A gearmotor drives a vehicle's wheel by chain. This part holds the motor upright on a base plate and lets it be shifted to tension the chain. Datum: the motor's axis, and the gearhead's face.

- Base plate: upper face 39 below the axis, with two slots for M6 bolts from below, 44 apart along the chain's run.
- Gearhead: 40 mm pilot, 3 high; four M5 threads, 12 deep, on a 52 circle, one on the line of the chain's run.
- Chain: its tight side pulls level, 23 above or below the axis, with up to 950 N. Its near side runs 15.3 from the gearhead's face.
- A sheet chain guard is to be screwed on above, 35 over the axis.
- Dusty, dry floor level.

Two per vehicle, 400 a year.

Chain tension tries to tip the seat along its length: 950 N × (39 + 23) mm = 59 N m. The block is 68 long, so the far bolt works on 56 mm and sees about 1,050 N, which is easy for M6. Both foot threads are blind and 14 deep.

I mill it from S235, 12 thick and 74 high. A bent bracket would be cheaper to cut, but the face that the gearhead bolts to must stand square to the foot for the sprockets to line up. The bore is 40, with 0.5 lead-ins.

The M5 heads would reach the chain if they stood on the face, so they sink into 5.5 deep counterbores. These leave only 1 to 1.5 mm to the bore, which is acceptable because the screws pull axially. Two M4 threads in the top take the guard.

The model, in CadQuery:

```python
"""Motor seat. The origin is on the motor's axis, in the gearhead's face; y is up, and z points to the chain."""

import math
import cadquery as cq

PITCH = {3: 0.5, 4: 0.7, 5: 0.8, 6: 1.0, 8: 1.25}
CORE = {3: 2.5, 4: 3.3, 5: 4.2, 6: 5.0, 8: 6.8}
CLEAR = {3: 3.4, 4: 4.5, 5: 5.5, 6: 6.6, 8: 9.0}
DRILL_POINT = 0.3
PLATE = 8
LEAD = 0.5
WHEEL_D = 150
AXLE_Z = WHEEL_D / 2
BASE_Z = 28
BASE_DROP = AXLE_Z - BASE_Z - PLATE
SEAT_T = 12
SEAT_W = 68
SEAT_TOP = 35
SEAT_FEET = 44
GEARHEAD_PILOT = 40
GEARHEAD_PCD = 52


def sin(degrees):
    return math.sin(math.radians(degrees))


def cos(degrees):
    return math.cos(math.radians(degrees))


def ring(radius, count=4, start=45):
    return [(radius * cos(start + 360 * k / count), radius * sin(start + 360 * k / count)) for k in range(count)]


def round_piece(points):
    """A round piece about the z axis, from its half section: (radius, z) all round."""
    return cq.Workplane("XZ").polyline(points).close().revolve(360, (0, 0, 0), (0, 1, 0))


def blind_thread(m, depth):
    """A tapped hole down from z = 0; its core hole goes three pitches deeper."""
    deep = depth + 3 * PITCH[m]
    return round_piece([(0, 0), (m / 2, 0), (m / 2, -depth), (CORE[m] / 2, -depth), (CORE[m] / 2, -deep), (0, -deep - DRILL_POINT * CORE[m])])


def seat(d, length):
    """A bore up from z = 0, with a lead-in at both mouths."""
    r = d / 2
    return round_piece([(0, 0), (r + LEAD, 0), (r, LEAD), (r, length - LEAD), (r + LEAD, length), (0, length)])


FOOT_THREAD = 14
TOP_THREAD = 8


def upright(width, below, above, thickness, bore, feet):
    """A block that stands on the base plate, about its bore."""
    thread = blind_thread(6, FOOT_THREAD).val()
    threads = (
        cq.Workplane("XZ", origin=(0, -below, thickness / 2))
        .pushPoints([(-feet / 2, 0), (feet / 2, 0)])
        .eachpoint(lambda loc: thread.moved(loc), useLocalCoordinates=True)
    )
    return (
        cq.Workplane("XY")
        .center(0, (above - below) / 2)
        .rect(width, above + below)
        .extrude(thickness)
        .edges("|Z and >Y")
        .fillet(3)
        .cut(seat(bore, thickness))
        .cut(threads)
    )


SEAT_BORE = (9, 5.5)

top_thread = blind_thread(4, TOP_THREAD).val()
top_threads = (
    cq.Workplane("ZX", origin=(0, SEAT_TOP, SEAT_T / 2))
    .pushPoints([(0, -SEAT_FEET / 2), (0, SEAT_FEET / 2)])
    .eachpoint(lambda loc: top_thread.moved(loc), useLocalCoordinates=True)
)

result = (
    upright(SEAT_W, BASE_DROP, SEAT_TOP, SEAT_T, GEARHEAD_PILOT, SEAT_FEET)
    .faces(">Z")
    .workplane(origin=(0, 0, SEAT_T))
    .pushPoints(ring(GEARHEAD_PCD / 2, start=0))
    .cboreHole(CLEAR[5], SEAT_BORE[0], SEAT_BORE[1])
    .cut(top_threads)
)
```
